- Covers a depth camera in the front of a robot's round base.
- It lies in a recess in a cover of outer radius 240: round-ended, 116 x 32, 1.8 deep, with a ledge 2.5 wide all round. It should finish flush.
- The camera sits behind, on the recess's centre. Its two lens barrels, 16 across and 26 apart, reach 11 forward from its body to the cover's face.
- The barrels may stand up to 2 mm off their place in any direction.
- The camera also works with infrared light, and its body should not show.
- Wiped daily. 1,000 a year.

The pane has to look dark and still pass infrared, so it is a tinted acrylic that is clear to it. Both faces follow the base's curve. Moulding gives that curve directly, with the lens holes in the same shot.

It is 1.7 mm thick, which with 0.1 mm of tape fills the recess flush. The outline is 115.6 x 31.6 mm, a 0.2 mm gap all round. Tape on the ledge holds it, so no fixing shows.

The lens barrels come right through. Their holes are 20.5 mm across, 2.25 mm larger all round than the barrels. Holes of 20 mm would be just enough for a camera 2 mm off its place, but the pane too can lie 0.2 mm off in its recess, and then a barrel would press on it by 0.2 mm. About 5.5 mm of acrylic is left between the holes, and as much above and below them.

This leaves a ring round each barrel, 2.25 mm wide and up to 4.45 mm on one side. Left open, it would show the camera's body, and a wet cloth could press water in. A strip of soft black closed-cell foam behind the pane closes both rings, 54 x 26 x 3 mm with two 15 mm holes 26 mm apart. It is pushed onto the barrels' ends, and the pane slides it back as the cover goes on. With the barrels 2.2 mm too high or too low in their holes, the strip still reaches 13 - 2.2 - 10.25 = 0.55 mm past the holes' edges. Its other edge then lies up to 1.5 mm over the ledge, and bends back there.

The foam stops infrared, and where the camera's infrared window lies is not given. The camera's drawing must first show that it lies beyond the strip's ends, more than 27 mm to the side of the recess's centre, with room for the beam to spread. If it lies nearer, this strip would blind it, and the rings must be closed in another way.

The model, in FreeCAD, of the pane without the foam strip:

```python
"""Lower window. The origin lies on the floor, on the base's axis; the front looks toward -y."""

import FreeCAD as App
import Part
from FreeCAD import Vector

SEAM = 0.2  # gap round the pane
TAPE = 0.1  # bond line
BASE_R = 240
LOWER_WINDOW_Z, LOWER_WINDOW = 260, (116, 32)
PANE = 1.8
LENS_PITCH, LENS_D = 26, 16
LENS_PLAY = 2.25  # all round, for barrels 2 off their place and a pane 0.2 off in its recess; a foam strip on the barrels closes it


def rod(at, along, d, length):
    return Part.makeCylinder(d / 2, length, at, along)


def holes(part, y, points, d, depth=12):
    """Holes in the part, reaching depth to both sides of the upright plane at y."""
    return part.cut([rod(Vector(x, y + depth, z), Vector(0, -1, 0), d, 2 * depth) for x, z in points])


def window(z, size, grow=0):
    """A round-ended sensor window, as a bar through the front."""
    y = -200
    r = size[1] / 2 + grow
    end = size[0] / 2 + grow
    x = end - r
    wire = Part.Wire([
        Part.LineSegment(Vector(-x, y, z - r), Vector(x, y, z - r)).toShape(),
        Part.Arc(Vector(x, y, z - r), Vector(end, y, z), Vector(x, y, z + r)).toShape(),
        Part.LineSegment(Vector(x, y, z + r), Vector(-x, y, z + r)).toShape(),
        Part.Arc(Vector(-x, y, z + r), Vector(-end, y, z), Vector(-x, y, z - r)).toShape(),
    ])
    return Part.Face(wire).extrude(Vector(0, -60, 0))


def drum(inset=0):
    return rod(Vector(0, 0, 0), Vector(0, 0, 1), 2 * (BASE_R - inset), 400)


pane = window(LOWER_WINDOW_Z, LOWER_WINDOW, -SEAM)
pane = pane.common(drum())
pane = pane.cut(drum(PANE - TAPE))
pane = holes(pane, -BASE_R, [(s * LENS_PITCH / 2, LOWER_WINDOW_Z) for s in (-1, 1)], LENS_D + 2 * LENS_PLAY)

result = pane.removeSplitter()
Part.show(result)
```
